Each drive wheel of a floor robot hangs on a swinging gearbox. You design its inner half, which carries the motor. Left and right gearboxes are mirror images; one tool should serve both.

Datum: the motor's mounting face is z 0, outward positive; x runs from the wheel axle at 0. The gear axes are at x 22.4 and 41, on fixed 2 mm pins, and the motor is at x 55. The outer half meets yours at z 8. In your half run gears of 36.3 mm across at x 0 and 23.6 at x 41, both from z 2.6. A third, 30.2 across at x 22.4, turns in the outer half, whose outline has to match yours. The axle ends in a 4 mm journal from z 0.2 to 2.6, loaded with 13 N at 79 rpm. At stall it sees 40 N, and a pin 55 N, shared with the outer half.

The motor is 24.4 mm across, with a 6.4 mm pilot and two M2.5 holes 17 apart. The gearbox swings about the motor's axis in a bearing of 27.8 mm bore, from z −2.4 to −0.6. The roof above is 20.45 mm from the line of axes. Dusty floors; 200,000 a year.

Symmetry about the line of axes settles the mirror question: the same case fits left and right. I mould it in PA6, which is tough and runs well on steel. The journal turns straight in a 4.2 mm bore; 13 N over about 4 x 1.7 mm is 1.9 MPa at under 0.02 m/s, and the 6 MPa of a stall come at a standstill, so no bush is needed. The bore runs right through the floor, as the journal's end at z 0.2 leaves only 0.2 mm for a moulded skin, and its gap of 0.1 mm all round would let dust into the bearing and the gears. So a 10 mm disc of 0.1 mm self-adhesive polyester film closes it on the motor's side, stuck on before the axle goes in, while the face is free of grease. It clears the swing bearing at z −0.6, and it clears the journal's end by 0.05 mm even when the large gear has used up its 0.15 mm of play and lies on its boss.

The outline follows the gears in lobes of 20.4, 17.5 and 14.3 mm radius. The walls are 1.6 mm, which leaves over 0.5 mm round the large gear and keeps the case just under the roof. The floor is 2 mm, with low bosses that stop the gears from rubbing on it. The pin holes are 0.04 under size for a press fit.

A sleeve of 27.6 mm outside and 25 inside stands out 3 mm round the motor. It's the swing bearing, and the motor passes through it, so the pivot takes no extra length. Three screw posts outside the gear room end in short spigots; the one behind the axle keeps the outer half from turning.

The part in CadQuery (millimetres):

```python
"""Arm case."""

import math
import cadquery as cq

SIDES = (1, -1)  # either side of the line of axes
DRAFT, RIB_DRAFT = 1.0, 0.5
PIN_PRESS = 0.04
RUN = 0.2
TINY, SMALL, MEDIUM, LARGE = 2.0, 2.2, 2.6, 2.9
PILOT = {TINY: 1.6, SMALL: 1.75, MEDIUM: 2.05, LARGE: 2.3}
BOSS = {SMALL: 4.4, MEDIUM: 5.4, LARGE: 6.0}
WALL = 2.0
ARM_SPLIT = 8
CASE_T = 1.6
STAGES = [(0.5, 10, 46, 0.4), (0.6, 13, 49, 0.3), (0.8, 12, 44, 0.3)]  # module, pinion, wheel, profile shift
GEAR_PIN = 2
SPANS = [m * (a + b) / 2 for m, a, b, _ in STAGES]
SECOND_X, FIRST_X, PIVOT_X = SPANS[2], SPANS[2] + SPANS[1], sum(SPANS)
LOW_LAYER = (2.6, 7.8)
ARM_LOBES = [(0, 20.4), (SECOND_X, 17.5), (FIRST_X, 14.3), (PIVOT_X, 14.3)]
ARM_SCREWS = [(36, 17.2), (36, -17.2), (-23.6, 0)]
ARM_SPIGOT = 3.6
SLEEVE_D = 27.6
TRUNNION_L = 3
JOURNAL_D = 4
WHEEL_MOTOR_D = 24.4
WHEEL_MOTOR_HOLES = 17


def lean(height, draft=DRAFT):
    """How far a drafted wall moves over that height."""
    return height * math.tan(math.radians(draft))


def level(z):
    """A workplane at that height."""
    return cq.Workplane("XY", origin=(0, 0, z))


def discs(points, d, z):
    return level(z).pushPoints(points).circle(d / 2)


def lead_ins(points, d, z, size=0.3):
    """Chamfers for the mouths of holes that run down from z."""
    return discs(points, d + 2 * size, z).extrude(-size, taper=45)


def neck(a, b, r):
    """Start, middle and end of the fillet between two lobes."""
    (xa, ra), (xb, rb) = a, b
    span = xb - xa
    x = (span**2 + (ra + r) ** 2 - (rb + r) ** 2) / (2 * span)
    y = math.sqrt((ra + r) ** 2 - x**2)
    ka, kb = ra / (ra + r), rb / (rb + r)
    return (xa + x * ka, y * ka), (xa + x, y - r), (xb + (x - span) * kb, y * kb)


def arm_plan(by=0):
    """The outline of the arm at the split, grown by that much."""
    rear, middle, front, end = [(x, r + by) for x, r in ARM_LOBES]
    a, b, c = neck(rear, middle, 2 - by)
    d, e, f = neck(middle, front, 2 - by)

    def below(point):
        return point[0], -point[1]

    return (
        level(ARM_SPLIT)
        .moveTo(*a)
        .threePointArc(b, c)
        .threePointArc(middle, d)
        .threePointArc(e, f)
        .tangentArcPoint(front, relative=False)
        .lineTo(*end)
        .threePointArc((end[0] + end[1], 0), below(end))
        .lineTo(*below(front))
        .tangentArcPoint(below(f), relative=False)
        .threePointArc(below(e), below(d))
        .threePointArc(below(middle), below(c))
        .threePointArc(below(b), below(a))
        .threePointArc((rear[0] - rear[1], 0), a)
        .close()
    )


def arm_ears(width):
    """The screw bosses, each with a web into the wall."""
    ears = cq.Sketch().push(ARM_SCREWS).circle((BOSS[SMALL] + 0.1) / 2)
    for x, y in ARM_SCREWS:
        if y:
            ears = ears.push([(x, y * 0.85)]).rect(width, abs(y) * 0.3)
        else:
            ears = ears.push([(x + 2, 0)]).rect(4, width)
    return ears.reset().clean()


GEAR_PINS = [(FIRST_X, 0), (SECOND_X, 0)]

# drafted shell with its screw bosses
case = arm_plan().extrude(-ARM_SPLIT, taper=DRAFT)
case = case.union(level(ARM_SPLIT).placeSketch(arm_ears(2.6)).extrude(-ARM_SPLIT, taper=RIB_DRAFT))
case = case.cut(arm_plan(-CASE_T).extrude(WALL - ARM_SPLIT, taper=DRAFT))

# sleeve round the wheel motor
case = case.union(
    level(0).center(PIVOT_X, 0).circle(SLEEVE_D / 2).circle((WHEEL_MOTOR_D + 0.6) / 2).extrude(-TRUNNION_L)
)

# spigots and screw holes
case = case.union(discs(ARM_SCREWS, ARM_SPIGOT, ARM_SPLIT).extrude(0.8))
mouth = ARM_SPLIT + 0.8
pilot = PILOT[SMALL] + lean(mouth, RIB_DRAFT)
case = case.cut(discs(ARM_SCREWS, pilot, mouth).extrude(-mouth, taper=RIB_DRAFT))
case = case.cut(lead_ins(ARM_SCREWS, pilot, mouth, 0.2))

# gear pins and journal
boss_top = LOW_LAYER[0] - 0.15
case = case.union(discs(GEAR_PINS, 5, WALL).extrude(boss_top - WALL))
case = case.union(discs([(0, 0)], 8, WALL).extrude(boss_top - WALL))
case = case.cut(discs(GEAR_PINS, GEAR_PIN - PIN_PRESS, 0).extrude(LOW_LAYER[0]))
case = case.cut(discs([(0, 0)], JOURNAL_D + RUN, 0).extrude(LOW_LAYER[0]))  # a disc of film closes it on the motor's side
case = case.cut(lead_ins(GEAR_PINS, GEAR_PIN - PIN_PRESS, boss_top, 0.2))
case = case.cut(lead_ins([(0, 0)], JOURNAL_D + RUN, boss_top))

# the pilot bore and two screw holes for a can motor
case = case.cut(discs([(PIVOT_X, 0)], 6.6, 0).extrude(WALL))
case = case.cut(discs([(PIVOT_X, way * WHEEL_MOTOR_HOLES / 2) for way in SIDES], 2.7, 0).extrude(WALL))

result = case
```
